This part closes the rear end of one bore in a small air cylinder, for good. Depths are measured inward from the housing's rear face.

- Housing seat: 11 mm diameter to a depth of 3 mm, then a 10 mm honed bore. The bore's mouth opens to 10.4 mm, with a lead-in for the O-ring at 30 degrees to the axis, 0.35 mm long. Housing is anodised aluminium.
- Seal: an 8 x 1 mm O-ring, working in the 10 mm bore.
- The piston's soft rear face normally stops at 6.8 mm and may overrun by 0.53 mm. Beyond that, this part is its back-up stop, for blows of about 230 N.
- A 2.5 mm air drilling crosses the bore at 9 mm and must stay open.
- Air at 8 bar pushes outward; proof test at 12 bar.
- Nothing may stand out of the rear face.
- 10,000 a year.

At proof pressure the air pushes with 1.2 MPa x 78.5 mm² = 94 N, so the 230 N back-up blow is the worst load. A press fit with retaining compound holds that without a thread or ring. The 11.03 mm head has a plain land about 2.5 mm long, or 86 mm², so the bond carries 2.7 MPa.

I turn it from 6061 bar, which expands with the housing. The head alone centres the plug. The spigot behind it is 9.8 mm, free in the bore, so the two diameters do not fight each other.

The O-ring groove has an 8.4 mm root and is 1.5 mm wide, which squeezes the 1 mm cord by a fifth. A 0.3 mm chamfer leads the spigot in.

The plug ends at 6 mm. That leaves 0.8 mm to the piston's soft face, more than its 0.53 mm overrun, and keeps clear of the air drilling, which starts at 7.75 mm.

The model, in OpenSCAD:

```openscad
// Rear plug.

$fn = 96;

BORE = 10;
LEAD = 0.2;  // lead-in for seals and press fits, measured on the radius
LEAD_ANGLE = 30;
CHAMFER = 0.3;
PRESS = 0.03;
SEAT = 11;
CORD = 1;
GROOVE_W = 1.5;
GROOVE_DEPTH = 0.8;
PLUG_FACE = 10.7;
PLUG_HEAD = 3;
PLUG_LENGTH = 6;
PLUG_GROOVE_Z = 3.7;
PLUG_PLAY = 0.2;  // the head alone centres the plug; its spigot stands free in the bore
LEAD_LENGTH = LEAD / tan(LEAD_ANGLE);
PLUG_D = SEAT + PRESS;
PLUG_SPIGOT_D = BORE - PLUG_PLAY;
PLUG_GROOVE_D = BORE - 2 * GROOVE_DEPTH;

module plug() {
    edge = (PLUG_D - PLUG_FACE) / 2;
    rotate_extrude()
        difference() {
            polygon([
                [0, 0],
                [PLUG_FACE / 2, 0],
                [PLUG_D / 2, edge],
                [PLUG_D / 2, PLUG_HEAD - LEAD_LENGTH],
                [PLUG_D / 2 - LEAD, PLUG_HEAD],
                [PLUG_SPIGOT_D / 2, PLUG_HEAD],
                [PLUG_SPIGOT_D / 2, PLUG_LENGTH - CHAMFER],
                [PLUG_SPIGOT_D / 2 - CHAMFER, PLUG_LENGTH],
                [0, PLUG_LENGTH]
            ]);
            translate([PLUG_GROOVE_D / 2, PLUG_GROOVE_Z])
                square([CORD, GROOVE_W]);
        }
}

plug();
```
